- Takes the drive round the corner in a gearbox and passes it to a sun gear: 66 Nm both ways, 3,000 rpm, 6,000 at most.
- Datum: the crossing of the shafts; stations run outwards along this shaft.
- Mating gear at 90°: 28 teeth, module 2.5, 20°, 35° left-hand spiral, 14 mm face. Ratio 1:1.
- Two taper bearings, 35 × 62 × 18 mm, at stations 39 to 57 and 59 to 77. An M35 × 1 nut, which ends at station 83, clamps their inner rings with a 2 mm spacer between them.
- Sun: a 17.04 h5 seat from station 28 to 56, with a 5 × 5 × 20 key standing out 2 mm. Its 19 mm shank runs on outwards and must flex freely.
- The gear goes in through a 74 mm bore.
- Grease for life; flank grinding is not available. One per gearbox, 500 a year.

Gear and shaft are one piece, so no joint lies between the teeth and the bearing seats. The flanks need a hard skin and the body must stay tough: 16MnCr5, turned from bar and case-hardened.

The mate sets 28 teeth with a right-hand spiral. They are milled and then smoothed in the tumbler. Each flank is crowned by 0.015 mm along and 0.01 mm across, so contact stays off the edges. The tips measure 72.8 mm and pass the 74 mm bore.

The back narrows to a 44 mm shoulder, against which the first bearing's inner ring sits. The bearing seats are 35.01 mm, lightly tight, and ground true to the teeth. Pressing in the sun swells the first seat by 0.012 to 0.019 mm, which would more than double its grip, so both seats are finish-ground to 35.01 mm with the sun in place.

Inside, a 17 H5 bore grips the sun from the gear's end to station 56. Beyond it the bore opens to 20 mm and leaves 0.5 mm round the shank. The keyway runs through the whole length, so it can be broached.

The model, in CadQuery:

```python
"""Driven bevel."""

from math import acos, asin, atan, cos, hypot, pi, radians, sin, sqrt, tan
import cadquery as cq

EDGE = 0.5  # chamfer on joint faces and seats
EDGE_BREAK = 0.3  # on edges that a hand meets
UNDERCUT_W = 2
UNDERCUT = 0.3
SEAT_K5 = 0.01
BEVEL_BEARING = (35, 62, 18, 14, 17, 6.3, 20)  # 32007, C = 43 kN: 10,000 h at 3,000 rpm under the rated torque, both ways
KEY_W = 5
KEY_IN_HUB = 2.3
PRESSURE_ANGLE = 20
BEVEL_TEETH, BEVEL_MODULE, BEVEL_FACE = 28, 2.5, 14
SPIRAL_ANGLE, SPIRAL_R = 35, 38  # at mid face; radius of the tooth's lengthwise arc
BEVEL_PLAY = 0.04  # off each tooth at the heel, here and on the mate: 7.9 arcmin between the two shafts
BEVEL_ADDENDUM, BEVEL_DEDENDUM, BEVEL_FILLET = 0.95, 1.2, 0.3  # in normal modules: a transverse contact ratio of 1.23
LENGTH_CROWN, PROFILE_CROWN = 0.015, 0.01  # off each flank at toe and heel, and at tip and root, so that the teeth bear in the middle
NORMAL_MODULE = BEVEL_MODULE * cos(radians(SPIRAL_ANGLE))
PITCH_CONE = radians(45)
HEEL = BEVEL_MODULE * BEVEL_TEETH / 2 / sin(PITCH_CONE)  # cone distances
TOE = HEEL - BEVEL_FACE
TIP_CONE = PITCH_CONE + atan(BEVEL_ADDENDUM * NORMAL_MODULE / HEEL)
ROOT_CONE = PITCH_CONE - atan(BEVEL_DEDENDUM * NORMAL_MODULE / HEEL)
BEVEL_BACK_D, BEVEL_DISH_D = 64, 45  # where the back cone and the front dish end
RIGHT_HAND = 1
MOUNT, BOSS_D = 39, 44  # mounting distance of the bevels, and their shoulder there
RIB_W = 2
NUT_THREAD = BEVEL_BEARING[0]
NUT_PITCH = 1
NUT_H = 6
RIB_AT = MOUNT + BEVEL_BEARING[2]
NUT_AT = RIB_AT + RIB_W + BEVEL_BEARING[2]
THREAD_END = NUT_AT + NUT_H + EDGE
CONE_SEAT_D = BEVEL_BEARING[0] + SEAT_K5
SUN_BORE_D = 17
SUN_SHOULDER = 56
SHANK_WAY_D = 20


def cone_corner(cone, distance):
    """Where a cone about the apex meets the back or front cone at that distance along the pitch line."""
    length = distance / cos(cone - PITCH_CONE)
    return 2 * length * sin(cone), length * cos(cone)


BEVEL_BACK_Z = HEEL * sqrt(2) - BEVEL_BACK_D / 2
BEVEL_DISH_Z = TOE * sqrt(2) - BEVEL_DISH_D / 2
BEVEL_DISH = [cone_corner(TIP_CONE, TOE), (BEVEL_DISH_D, BEVEL_DISH_Z)]
BEVEL_HEAD = [cone_corner(TIP_CONE, TOE), cone_corner(TIP_CONE, HEEL), (BEVEL_BACK_D, BEVEL_BACK_Z)]
BEVEL_SHAFT = [*BEVEL_HEAD, (BOSS_D, BEVEL_BACK_Z, EDGE), (BOSS_D, MOUNT), (CONE_SEAT_D, MOUNT), (CONE_SEAT_D, NUT_AT - UNDERCUT_W), (NUT_THREAD, NUT_AT), (NUT_THREAD, THREAD_END, 0.7)]
DRIVEN_INSIDE = [*BEVEL_DISH, (SUN_BORE_D, BEVEL_DISH_Z, EDGE), (SUN_BORE_D, SUN_SHOULDER, EDGE_BREAK), (SHANK_WAY_D, SUN_SHOULDER), (SHANK_WAY_D, THREAD_END, EDGE)]


def outer_groove(d, depth, z, width):
    """A square groove in a shaft of diameter d, as (mouth diameter, floor diameter, from z, to z)."""
    return d, d - 2 * depth, min(z, z + width), max(z, z + width)


SHAFT_GROOVES = [outer_groove(CONE_SEAT_D, UNDERCUT, MOUNT, UNDERCUT_W), outer_groove(NUT_THREAD, 0.8 * NUT_PITCH, NUT_AT, -UNDERCUT_W)]


def chamfered(corners):
    """A closed outline as (radius, z) points, with its chamfers cut."""
    points, out = [cq.Vector(c[0] / 2, c[1]) for c in corners], []
    for k, (corner, point) in enumerate(zip(corners, points)):
        neighbours = points[k - 1], points[(k + 1) % len(points)]
        out += [point + (n - point).normalized() * corner[2] for n in neighbours] if len(corner) > 2 else [point]
    return [(p.x, p.y) for p in out]


def turned(outside, inside):
    """A turned piece about the z axis."""
    outline = chamfered(outside + [c for c in inside[::-1] if c not in outside])
    return cq.Workplane("XZ").polyline(outline).close().revolve(360, (0, 0, 0), (0, 1, 0))


def groove_ring(mouth, floor, z0, z1):
    return (
        cq.Workplane("XZ")
        .moveTo((mouth + EDGE + floor) / 4, (z0 + z1) / 2)
        .rect((mouth + EDGE - floor) / 2, z1 - z0)
        .revolve(360, (0, 0, 0), (0, 1, 0))
    )


def bevel_point(distance, cone, side, hand):
    """A point of the first tooth gap, at that distance from the apex and on that cone: side 1 or -1 on a flank (a crowned spherical involute), 0 between them."""
    mean, spiral = HEEL - BEVEL_FACE / 2, radians(SPIRAL_ANGLE)
    base = asin(sin(PITCH_CONE) * cos(atan(tan(radians(PRESSURE_ANGLE)) / cos(spiral))))
    centre = hypot(mean - SPIRAL_R * sin(spiral), SPIRAL_R * cos(spiral))

    def involute(angle):
        return acos(cos(angle) / cos(base)) / sin(base) - acos(tan(base) / tan(angle))

    def trace(r):
        return acos((r * r + centre * centre - SPIRAL_R**2) / (2 * r * centre)) / sin(PITCH_CONE)

    crown = LENGTH_CROWN * (2 * (distance - mean) / BEVEL_FACE) ** 2 + PROFILE_CROWN * ((cone - PITCH_CONE) / (TIP_CONE - PITCH_CONE)) ** 2
    half_gap = pi / 2 / BEVEL_TEETH + BEVEL_PLAY / (BEVEL_MODULE * BEVEL_TEETH) + crown / (distance * sin(cone)) + involute(cone) - involute(PITCH_CONE)
    turn = hand * (trace(mean) - trace(distance)) + side * half_gap
    return cq.Vector(sin(cone) * cos(turn), sin(cone) * sin(turn), cos(cone)) * distance


def bevel_gap_section(distance, hand):
    """The gap on a plane square to the pitch line."""
    middle = bevel_point(distance, PITCH_CONE, 0, hand)
    plane = cq.Plane(origin=middle, xDir=cq.Vector(0, 0, 1).cross(middle), normal=middle)

    def spot(cone, side):
        point = middle
        for _ in range(5):
            point = bevel_point(point.Length, cone, side, hand)
            point = point * (distance / point.dot(plane.zDir))
        return plane.toLocalCoords(point).toTuple()[:2]

    low, high = ROOT_CONE + BEVEL_FILLET * NORMAL_MODULE / HEEL, TIP_CONE + radians(0.5)
    left, right = ([spot(low + (high - low) * k / 4, side) for k in range(5)] for side in (-1, 1))
    return (
        cq.Workplane(plane)
        .spline(left[::-1])
        .threePointArc(spot(ROOT_CONE, 0), right[0])
        .spline(right[1:], includeCurrent=True)
        .close()
        .val()
    )


def bevel_gap(hand):
    return cq.Solid.makeLoft([bevel_gap_section(TOE - 1 + (BEVEL_FACE + 2) * k / 6, hand) for k in range(7)])


bevel = turned(BEVEL_SHAFT, DRIVEN_INSIDE)
for groove in SHAFT_GROOVES:
    bevel = bevel.cut(groove_ring(*groove))
bevel = bevel.cut(cq.Workplane("XY").box(SUN_BORE_D / 2 + KEY_IN_HUB, KEY_W, THREAD_END, centered=(False, True, False)))

gap = bevel_gap(RIGHT_HAND)
gaps = [gap.moved(cq.Location(cq.Vector(0, 0, 0), cq.Vector(0, 0, 1), 360 * k / BEVEL_TEETH)) for k in range(BEVEL_TEETH)]
bevel = bevel.cut(cq.Workplane("XY").newObject(gaps))

result = bevel
```
